- Role: the first stage of a two-stage slide that lowers soil tools from a rover.
- Datum: the slide's middle, at ground level with the slide stowed; X across, pointing outboard, Y along its long side, pointing to the rover's rear, Z up. On this right-hand piece these axes are left-handed: seen from above, Y lies clockwise from X.
- Outside: runs in a way of 12.7 x 35.7 mm, moving down 44 mm. Stowed, its foot is at Z 71.
- Round its top when stowed: the front cap, a dome over wheel and slide, to which it needs 1 mm; the drive's gearbox over the nut, from Z 137.5 up; a load cell over the rear half, from Z 138 up; and the pod plate, upright and square to the wheel's axle, 16.5 mm outboard of the datum and at 18° to the slide's long side.
- Hard stops: the gearbox above, and the housing's floor at Z 80 below, each 0.5 mm beyond the stroke.
- Drive: an M4 nut, 7 mm square and 4 mm high, at (11.6, 1.8, 129.5), pushing with up to 110 N.
- Inside: a carriage, 7.6 x 30.6 mm, moves 44 mm further, down to Z 80.5. It holds two 6 mm tools at Y ±11.5, which need guiding against side load.
- Two sheaves, 10 x 2.4 mm, on 2 x 8 mm pins: one at (1.2, 1.6, 76) with its axis along X and up to 126 N, one at (7.2, -8, 136) with its axis along Y and 16 N. The ropes are 0.5 mm thick.
- Dry grit gets in. One a year.

This is a slide with something sliding inside it, so walls and gaps share very little width. The tube's wall is 1.8 mm, and the carriage floats by 0.5 mm on each side.

The 7 mm thick foot guides the tools. The rear hole is round, 6.2 mm; the front one is a slot, 7.4 mm long, so a small error in the tools' spacing can't jam them. Both are machined in one set-up.

PA12 is printed and then dyed. Paint would rub off where it slides.

The lower sheave's pin bears on 2.5 mm of nylon at each end: 126 / (2 x 2.5 x 2) = 13 MPa. The sheaves' slots leave 0.3 mm at each side, too little for the 0.5 mm rope to slip into.

An arm at the top traps the nut. The floor lies 2.5 mm below the carriage's lowest place, and grit leaves through windows and the sheave's slot.

The model, in FreeCAD:

```python
"""Right sheath, drawn as the left one and mirrored at the end.

The origin is the rover's: on its midline, at ground level under the front axle; X to the rover's left, Y rearward, Z up.
The brief's datum lies at (183.5, -47, 0), turned 18 degrees about Z, while the left one is drawn, and at (-183.5, -47, 0), turned the other way, in the result.
"""

import FreeCAD as App
import Part
from FreeCAD import Vector

UP = Vector(0, 0, 1)
OUT = Vector(1, 0, 0)
BEHIND = Vector(0, 1, 0)

PLAY = 0.3
WHEEL_R = 80
FRONT_X = 230
KING_OFFSET = 44  # from the wheel's middle to the kingpin
TOOL_STROKE = 44
KNUCKLE_FLATS = (14, -9)
STAY_Z = KNUCKLE_FLATS[0] - KING_OFFSET  # inner face of the pod plate
CAP_WALL = 2.6
CAP_SECTION = [(-61, 30), (27, 30), (27, 67), (20, 84.5), (0, 87.5), (-26, 87), (-43, 85), (-57, 73), (-61, 60)]  # the front cap's outside: along the wheel's axle, radius
STAY_X = FRONT_X + STAY_Z
HOUSING_Z = (71, 80, 137.5)
SLIDE, TOOL_PITCH = App.Placement(Vector(183.5, -47, 0), App.Rotation(UP, 18)), 23  # the slide's own frame: X outboard, Y from the front tool to the rear one
TOOL_WINDOW, TOOL_WINDOW_Z, TOOL_WINDOW_TURN = (4.5, 18), 84, 227  # each tool shows through a slot
OVERRUN = 0.5
CARRIAGE, CARRIAGE_PLAY, CARRIAGE_Z = (7.6, 7, 2.8), 0.5, HOUSING_Z[1] + OVERRUN + TOOL_STROKE  # width, height, corner radius; it floats, so that the tools find their guides
SHEATH_WALL, SHEATH_FLOOR, SHEATH_TOP, SHEATH_BOSS = 1.8, 78, 141, (9.7, 8.6, 129.5)  # reach, width and underside of the lift sheave's boss
SHEAVE, SHEAVE_PIN, PUSH_SHEAVE, LIFT_SHEAVE = (10, 8, 2.4), (2, 8), (1.2, 1.6, 76), (7.2, -8, 136)  # outside, root, width; their middles in the slide's frame
LEAD_AT = (194, -41.7)
LEAD_D = 4
LEAD_NUT = (7, 4)
ARM_Y, NUT_Z = (-47.3, -38), CARRIAGE_Z + 5  # the sheath's arm, which traps the nut
TOOL_GUIDE = 6.2
TOOL_GUIDE_SLOT = 7.4


def inset(plan, by):
    """An anticlockwise outline with its edges moved inward."""
    ways = [(Vector(*b) - Vector(*a)).normalize() for a, b in zip(plan, plan[1:] + plan[:1])]
    out = []
    for k, (x, y) in enumerate(plan):
        u, v = ways[k - 1], ways[k]
        turn = u.cross(v).z
        if abs(turn) > 0.2:
            move = (v - u) * (by / turn)
        else:
            move = Vector(-u.y - v.y, u.x + v.x, 0) * (by / 2)
        out.append((x + move.x, y + move.y))
    return out


def ring(pts, r):
    """An outline with its corners eased over r."""
    ease = []
    for k, (p, d) in enumerate(zip(pts, r)):
        ends = []
        for q in (pts[k - 1], pts[(k + 1) % len(pts)]):
            way = q - p
            ends.append(p + way * (min(d, 0.45 * way.Length) / way.Length))
        ease.append(ends)
    edges = []
    for k, (p, (a, b)) in enumerate(zip(pts, ease)):
        if r[k]:
            curve = Part.BezierCurve()
            curve.setPoles([a, p, b])
            edges.append(curve.toShape())
        edges.append(Part.LineSegment(b, ease[(k + 1) % len(pts)][0]).toShape())
    return Part.Wire(edges)


def block(x0, x1, y0, y1, z0, z1):
    return Part.makeBox(x1 - x0, y1 - y0, z1 - z0, Vector(x0, y0, z0))


def rod(at, way, d, length):
    """A cylinder from a point along a direction."""
    return Part.makeCylinder(d / 2, length, Vector(*at), way)


def on_slide(shape):
    """A shape drawn in the slide's frame, put in its place."""
    return shape.transformed(SLIDE.toMatrix())


TOOLS_AT = [SLIDE.multVec(Vector(0, side * TOOL_PITCH / 2, 0)) for side in (1, -1)]
CARRIAGE_END = TOOL_PITCH / 2 + CARRIAGE[0] / 2


def under_cap(gap):
    """All that lies so far inside the front cap."""
    wall = CAP_WALL + gap
    section = inset(CAP_SECTION, wall)
    section[:2] = [(u, CAP_SECTION[0][1] - 8 - wall) for u, _ in section[:2]]
    outline = ring([Vector(FRONT_X + u, r, WHEEL_R) for u, r in section], [0, 0, 0, 3, 8, 8, 7, 6, 6])
    return Part.Face(outline).revolve(Vector(0, 0, WHEEL_R), OUT, 360)


def slide_section(grow, z0, z1):
    """The carriage's section round both tools, grown on every side."""
    x, y, r = CARRIAGE[0] / 2 + grow, CARRIAGE_END + grow, CARRIAGE[2] + grow
    body = block(-x, x, -y, y, z0, z1)
    upright = [e for e in body.Edges if abs(e.Vertexes[0].Z - e.Vertexes[-1].Z) > 1]
    return on_slide(body.makeFillet(r, upright))


def outboard(x0, x1, y, width, z0, z1):
    """A block or slot across the slide."""
    return on_slide(block(x0, x1, y - width / 2, y + width / 2, z0, z1))


def lead_notch(half, z0, z1):
    """Open toward the pod plate, from where the motor and its screw come."""
    return block(LEAD_AT[0] - half, STAY_X, LEAD_AT[1] - half, LEAD_AT[1] + half, z0, z1)


def tool_windows():
    """Slots from the sheath's floor up, with rounded upper corners."""
    w, h = TOOL_WINDOW
    top = TOOL_WINDOW_Z + h / 2
    slot = block(0, 25, -w / 2, w / 2, SHEATH_FLOOR, top)
    upper = [e for e in slot.Edges if e.CenterOfMass.z > top - 0.01 and e.Length > 24]
    slot = slot.makeFillet(w / 2 - 0.05, upper)
    turn = App.Rotation(UP, TOOL_WINDOW_TURN)
    return [slot.transformed(App.Placement(at, turn).toMatrix()) for at in TOOLS_AT]


def guide_slot(height):
    """The front tool's guide, from the sheath's underside."""
    r, z = TOOL_GUIDE / 2, HOUSING_Z[0]
    half = (TOOL_GUIDE_SLOT - TOOL_GUIDE) / 2
    y0, y1 = -TOOL_PITCH / 2 - half, -TOOL_PITCH / 2 + half
    a, b, c, d = Vector(r, y0, z), Vector(r, y1, z), Vector(-r, y1, z), Vector(-r, y0, z)
    outline = Part.Wire([
        Part.LineSegment(a, b).toShape(),
        Part.Arc(b, Vector(0, y1 + r, z), c).toShape(),
        Part.LineSegment(c, d).toShape(),
        Part.Arc(d, Vector(0, y0 - r, z), a).toShape(),
    ])
    return on_slide(Part.Face(outline).extrude(UP * height))


def make_sheath():
    # The slide's first stage: a flat tube whose foot guides the tools and takes their side load. Grit leaves its floor by the windows and the sheave's slot
    under, _, seat_z = HOUSING_Z
    (nut, nut_h), (boss, boss_w, boss_z), (pin, pin_l) = LEAD_NUT, SHEATH_BOSS, SHEAVE_PIN
    (px, py, pz), (lx, ly, lz), reach, half = PUSH_SHEAVE, LIFT_SHEAVE, SHEAVE[0] / 2 + PLAY, SHEAVE[2] / 2 + PLAY
    p = slide_section(CARRIAGE_PLAY + SHEATH_WALL, under, SHEATH_TOP)
    p = p.fuse([
        outboard(0, boss, ly, boss_w, boss_z, SHEATH_TOP),
        block(SLIDE.Base.x, STAY_X - 0.4, ARM_Y[0], ARM_Y[1], CARRIAGE_Z, seat_z - OVERRUN),
    ]).removeSplitter()
    p = p.common(under_cap(1))
    p = p.cut([slide_section(CARRIAGE_PLAY, SHEATH_FLOOR, SHEATH_TOP)] + tool_windows())
    saddle = rod((-CARRIAGE[0] / 2 - CARRIAGE_PLAY, py, pz), OUT, pin + 4.4, CARRIAGE[0] + 2 * CARRIAGE_PLAY)
    p = p.fuse(on_slide(saddle)).removeSplitter()  # a saddle over the push sheave's pin
    rear = TOOLS_AT[0]
    p = p.cut([rod((rear.x, rear.y, under), UP, TOOL_GUIDE, SHEATH_FLOOR - under), guide_slot(SHEATH_FLOOR - under)])
    # Room for the gearbox and the load cell, and the nut's trap
    p = p.cut(block(0, STAY_X, LEAD_AT[1] - 4.5, 0, seat_z - OVERRUN, SHEATH_TOP))
    p = p.cut([lead_notch(nut / 2 + PLAY, NUT_Z, NUT_Z + nut_h + PLAY), lead_notch(LEAD_D / 2 + PLAY, CARRIAGE_Z, seat_z)])
    # Slots of the sheaves, too close for a rope to slip past, and holes for their pins, which are bonded in from their ends
    p = p.cut([
        outboard(px - half, px + half, py, 2 * reach, under, pz + reach),
        outboard(lx - reach, lx + reach, ly, 2 * half, boss_z, SHEATH_TOP),
    ])
    p = p.cut([
        on_slide(rod((px - pin_l / 2, py, pz), OUT, pin + 0.2, 2 * pin_l)),
        on_slide(rod((lx, ly - boss_w / 2, lz), BEHIND, pin + 0.2, boss_w)),
    ])
    return p.removeSplitter()


part = make_sheath()

result = part.mirror(Vector(0, 0, 0), OUT)
Part.show(result)
```
